A servo motor's rotor shaft turns at 5000 rpm, passes 10.2 Nm at peak and carries 450 N sideways at the middle of its drive end. From the mounting face, with the rear positive, that end is 19 mm across from -40 to 0, with a 6 x 6 x 25 mm key and an M6 centre thread; bearings of 20 mm bore sit at 10 to 25 mm and of 17 mm bore at 97 to 109 mm, the front one fixing the shaft along its axis. Between them a laminated core with end rings, 24 mm in the bore, is pressed on at 36 to 90.8 mm, and an encoder hub of 8 mm bore is clamped at the rear from 118.2 to 131.7 mm by an M4 screw; 6,000 shafts are needed a year.

The seats must run true to each other, so the shaft is turned from 42CrMo4 bar and its five seats are ground between centres.

The steps fall away from a 27 mm collar at 25 to 36 mm. Its front face stops the front bearing and its rear face the core. Everything behind is smaller, so the core slides over the 22, 17 and 14 mm steps before it meets its own seat of 24.04 mm, a 0.04 mm press fit. A snap-ring groove in front of the 20 mm bearing holds that bearing to the collar.

A grinding wheel can't cut a square corner, and the radius it leaves would hold the core's end ring off the collar. So where the 20 and 24 mm seats meet the collar, and the 17 mm seat its 22 mm shoulder, a relief groove is turned in the seat, 0.2 mm deep; the turning tool's own corner radius, up to 0.2 mm, stays below the seat. The groove is 2 mm wide at the two bearings but only 1 mm at the core, whose end ring is 2 mm thick and would lose its whole seat to a 2 mm groove.

Bending is greatest at the front bearing's middle: 450 N x 37.5 mm on 20 mm is 21 MPa. In the snap ring's groove, 19.2 mm across, it is 19 MPa. In the relief groove at the collar's front, 19.6 mm across, the moment is 6% below its greatest and gives 21 MPa. Both are low for this steel even with the notch.

The keyway is 3.5 mm deep and open at the shaft's end. The encoder's stub is 7.98 mm, a sliding fit, so the hub comes off without a puller.

The model, in build123d:

```python
"""Shaft, along z: the mounting face is at z = 0 and the rear toward +z. Names that end in X are places along it."""

from math import radians, sin, tan
from build123d import *

ROTOR_PRESS = 0.04
TAP_DRILL = {2: 1.6, 2.5: 2.05, 3: 2.5, 4: 3.3, 6: 5}
FRONT_BEARING = (20, 28, 52, 15)  # 6304
REAR_BEARING = (17, 24.4, 40, 12)  # 6203
FRONT_BEARING_X, REAR_BEARING_X = 10, 97
SHOULDER_X = FRONT_BEARING_X + FRONT_BEARING[3]
SNAP_RING = (19.2, 23.4, 1.2)  # groove, outside, thickness
RELIEF_DEPTH, BEARING_RELIEF_W, CORE_RELIEF_W = 0.2, 2, 1  # where the grinding wheel runs out at a shoulder
TUBE_END_X = 105
POST_Z = 10.5
SHAFT_D, SHAFT_L = 19, 40
KEY_W = 6
KEYWAY_DEPTH = 3.5
KEYWAY_L = 35
CENTRE_THREAD_L, CENTRE_DRILL_L, CENTRE_CONE_D = 16, 21, 9.6
COLLAR_D, CORE_SEAT_D, REAR_SHOULDER_D, NECK_D, STUB_D = 27, 24, 22, 14, 8
BEARING_FIT, STUB_PLAY, KEY_FIT = 0.01, 0.02, 0.03  # m5 seats, f6 stub, P9 keyway
KEYWAY_W = KEY_W - KEY_FIT
STUB_THREAD_L, STUB_DRILL_L, STUB_CONE_D = 9, 12, 5
STACK_X = 38
STACK_L = 50.8
STACK_END_X = STACK_X + STACK_L
BALANCE_T = 2
TETHER_T = 0.2
TETHER_STEP = 3.5
ENCODER_X = TUBE_END_X + POST_Z + TETHER_STEP + TETHER_T
HUB_FLOOR = 12.5
SHAFT_END_X = ENCODER_X + HUB_FLOOR


def corner_arc(before, corner, after, radius):
    """Start, middle and end of the arc that rounds a corner."""
    back, ahead = (before - corner).normalized(), (after - corner).normalized()
    half_angle = radians(back.get_angle(ahead)) / 2
    reach = radius / tan(half_angle)
    middle = corner + (back + ahead).normalized() * (radius / sin(half_angle) - radius)
    return corner + back * reach, middle, corner + ahead * reach


def outline(corners, plane=Plane.XY):
    """A sketch through corners (x, y) or (x, y, radius)."""
    points = [Vector(c[0], c[1]) for c in corners]
    arcs = [
        corner_arc(points[k - 1], points[k], points[(k + 1) % len(points)], c[2]) if len(c) > 2 else (points[k],)
        for k, c in enumerate(corners)
    ]
    with BuildSketch(plane) as sketch:
        with BuildLine():
            for k, arc in enumerate(arcs):
                Line(arcs[k - 1][-1], arc[0])
                if len(arc) > 1:
                    ThreePointArc(*arc)
        make_face()
    return sketch.sketch


def half_section(corners):
    """A sketch through (radius, z), to be revolved about z."""
    return outline(corners, Plane.XZ)


def ring_section(bore, outside, start, end):
    return half_section([(bore / 2, start), (outside / 2, start), (outside / 2, end), (bore / 2, end)])


def hole_section(d, depth):
    """A blind hole that enters at z = 0 and ends in the drill's point."""
    return half_section([(0, 0), (d / 2, 0), (d / 2, -depth), (0, -depth - 0.18 * d)])


def tapped_hole(d, thread_length, drill_length):
    with BuildPart() as hole:
        revolve(hole_section(TAP_DRILL[d], drill_length), Axis.Z)
        Cylinder(d / 2, thread_length, align=DOWN)
    return hole.part


def underside(points, z):
    """Places on a face that looks toward -z."""
    return [Pos(x, y, z) * Rot(180, 0, 0) for x, y in points]


DOWN = (Align.CENTER, Align.CENTER, Align.MAX)
SHAFT_STEPS = [
    (SHAFT_D, 0),
    (FRONT_BEARING[0] + BEARING_FIT, SHOULDER_X),
    (COLLAR_D, STACK_X - BALANCE_T),
    (CORE_SEAT_D + ROTOR_PRESS, STACK_END_X + BALANCE_T + 1.2),
    (REAR_SHOULDER_D, REAR_BEARING_X),
    (REAR_BEARING[0] + BEARING_FIT, REAR_BEARING_X + REAR_BEARING[3] + 1),
    (NECK_D, ENCODER_X - 3),
    (STUB_D - STUB_PLAY, SHAFT_END_X),
]
SHAFT_CHAMFER = 0.3


def shaft_profile():
    """Corners (radius, z) along the shaft, with a lead-in on every step."""
    corners, start = [], -SHAFT_L
    diameters = [0] + [d for d, _ in SHAFT_STEPS] + [0]
    for before, (d, end), after in zip(diameters, SHAFT_STEPS, diameters[2:]):
        r, c = d / 2, SHAFT_CHAMFER
        if 0 < d - before < 4 * c:
            corners.append((r, start + 2 * c))
        else:
            corners += [(r - c, start), (r, start + c)] if d > before else [(r, start)]
        corners += [(r, end - c), (r - c, end)] if d > after else [(r, end)]
        start = end
    return corners


groove_d, _, ring_t = SNAP_RING
with BuildPart() as shaft:
    revolve(half_section([(0, -SHAFT_L), *shaft_profile(), (0, SHAFT_END_X)]), Axis.Z)
    revolve(ring_section(groove_d, COLLAR_D, FRONT_BEARING_X - ring_t - 0.1, FRONT_BEARING_X), Axis.Z, mode=Mode.SUBTRACT)
    # Relief grooves in the ground seats, each against its shoulder
    for seat_d, start, end in (
        (FRONT_BEARING[0] + BEARING_FIT, SHOULDER_X - BEARING_RELIEF_W, SHOULDER_X),
        (CORE_SEAT_D + ROTOR_PRESS, STACK_X - BALANCE_T, STACK_X - BALANCE_T + CORE_RELIEF_W),
        (REAR_BEARING[0] + BEARING_FIT, REAR_BEARING_X, REAR_BEARING_X + BEARING_RELIEF_W),
    ):
        revolve(ring_section(seat_d - 2 * RELIEF_DEPTH, COLLAR_D, start, end), Axis.Z, mode=Mode.SUBTRACT)
    with BuildSketch(Plane.YZ.offset(SHAFT_D / 2 - KEYWAY_DEPTH)):
        with Locations((0, -SHAFT_L)):
            SlotOverall(2 * KEYWAY_L, KEYWAY_W, rotation=90)
    extrude(amount=KEY_W, mode=Mode.SUBTRACT)
    with Locations(*underside([(0, 0)], -SHAFT_L)):
        add(tapped_hole(6, CENTRE_THREAD_L, CENTRE_DRILL_L), mode=Mode.SUBTRACT)
        Cone(0, CENTRE_CONE_D / 2, CENTRE_CONE_D / 2 / tan(radians(30)), align=DOWN, mode=Mode.SUBTRACT)
    with Locations((0, 0, SHAFT_END_X)):
        add(tapped_hole(4, STUB_THREAD_L, STUB_DRILL_L), mode=Mode.SUBTRACT)
        Cone(0, STUB_CONE_D / 2, STUB_CONE_D / 2 / tan(radians(30)), align=DOWN, mode=Mode.SUBTRACT)

result = shaft.part
```
